Design the rod between piston and yoke of a 12 mm air cylinder with 30 mm stroke. Measure from its piston end, z = 0.

The first 3 mm stand in a 6 mm recess of the piston, sealed there by a 4.5 × 1 mm O-ring. An M3 screw comes through the piston 6 mm into the rod, with 1.7 kN of preload. From z = 3 a soft bumper ring lies on the piston; its lip is 1.2 mm thick with a 5 mm hole, and the rod must hold it.

A 6 mm bush and seal run on the rod; with the slide down their housing reaches up to z = 45.3; allow 1.8 mm more for a hard stop. The top, at z = 52.5, stands 2 mm deep in a pocket 6.2 × 5.2 mm that must stop it turning. An M3 screw enters 5.4 mm. Machines are in dusty, sometimes damp rooms. 500 a year.

The rod is 303 stainless: it turns and taps freely and needs no plating against damp. Both ends are turned and tapped M3, 7 mm deep, then it is ground centreless to 5.95 mm for bush and seal.

The O-ring's groove has a 4.5 mm root and starts 0.8 mm from the end. The recess leaves 0.75 mm for a 1 mm cord, a 25% squeeze. This is the rod's thinnest place, as the M3 thread runs inside it: 1700 N / 8.8 mm² = 193 MPa from the screw alone, against a yield of about 240 MPa. A hard stop adds to that, so this place is to be tested.

At z = 3 a neck 5 mm across and 1.3 mm wide takes the bumper's lip, which snaps in.

Two flats, 5 mm apart, key the top in its pocket. They are 4.5 mm long, so a spanner can hold the rod while the piston is screwed on. They start at z = 48, which stays 0.9 mm clear of the front end's parts at a hard stop.

CAD program (FreeCAD, mm):

```python
"""Piston rod. The end that the piston is screwed to is at z = 0."""

from math import radians, tan

import FreeCAD as App
import Part
from FreeCAD import Vector

TAP_DRILL = {3: 2.5, 4: 3.3, 5: 4.2}
DRILL_POINT = 140
EDGE = 0.3  # broken edges and mouths
RUN_PLAY = 0.05
BODY_H = 66
GUIDE_D = 10
CAP_SEAT_H = 7.5
ROD_D = 6
PISTON_T = 4
MAGNET_T = 2
PISTON_RECESS_H = 3
GLAND_D = 4.5
GLAND_W = 1.3
GLAND_LAND = 0.8
BUMPER_T = 4
NECK_D = 5
NECK_W = 1.3
ROD_THREAD = 7
ROD_DRILL = 9
ROD_FLATS = 5
FLATS_L = 4.5
PISTON_HALF_L = PISTON_T + MAGNET_T / 2
PISTON_WEB = PISTON_HALF_L - PISTON_RECESS_H
PISTON_Z = CAP_SEAT_H + BUMPER_T + PISTON_HALF_L  # the magnet's middle, retracted
ROD_FOOT_Z = PISTON_Z + PISTON_WEB
YOKE_GAP = 3
RECESS_H = 2
YOKE_Z = BODY_H + YOKE_GAP
ROD_TOP_Z = YOKE_Z + RECESS_H
ROD_L = ROD_TOP_Z - ROD_FOOT_Z


def half_section(*points):
    """A profile of (radius, height) points, to be revolved."""
    corners = [Vector(r, 0, z) for r, z in points]
    return Part.Face(Part.makePolygon(corners + corners[:1]))


def point_length(d):
    return d / 2 / tan(radians(DRILL_POINT / 2))


def blind_hole(d, depth, core, core_depth):
    """Cutter for a hole down from z = 0: a broken mouth, a threaded or reamed part, then the drill's hole and point."""
    profile = half_section((0, 0), (d / 2 + EDGE, 0), (d / 2, -EDGE), (d / 2, -depth), (core / 2, -depth),
                           (core / 2, -core_depth), (0, -core_depth - point_length(core)))
    return profile.revolve(Vector(0, 0, 0), Vector(0, 0, 1), 360)


def tapped_hole(size, thread, drilled):
    return blind_hole(size, thread, TAP_DRILL[size], drilled)


def rod_flats(across, length, top):
    return [Part.makeBox(GUIDE_D, GUIDE_D, length, Vector(-GUIDE_D / 2, y, top - length))
            for y in (-across / 2 - GUIDE_D, across / 2)]


rod = Part.makeCylinder((ROD_D - RUN_PLAY) / 2, ROD_L)
rod = rod.makeChamfer(EDGE, [e for e in rod.Edges if isinstance(e.Curve, Part.Circle)])
for root, z, width in ((GLAND_D, GLAND_LAND, GLAND_W), (NECK_D, PISTON_RECESS_H, NECK_W)):
    groove = half_section((root / 2, z), (ROD_D, z), (ROD_D, z + width), (root / 2, z + width))
    rod = rod.cut(groove.revolve(Vector(0, 0, 0), Vector(0, 0, 1), 360))
hole = tapped_hole(3, ROD_THREAD, ROD_DRILL)
rod = rod.cut(hole.rotated(Vector(0, 0, 0), Vector(1, 0, 0), 180))
rod = rod.cut(hole.translated(Vector(0, 0, ROD_L)))
for flat in rod_flats(ROD_FLATS, FLATS_L, ROD_L):
    rod = rod.cut(flat)

result = rod
Part.show(result)
```
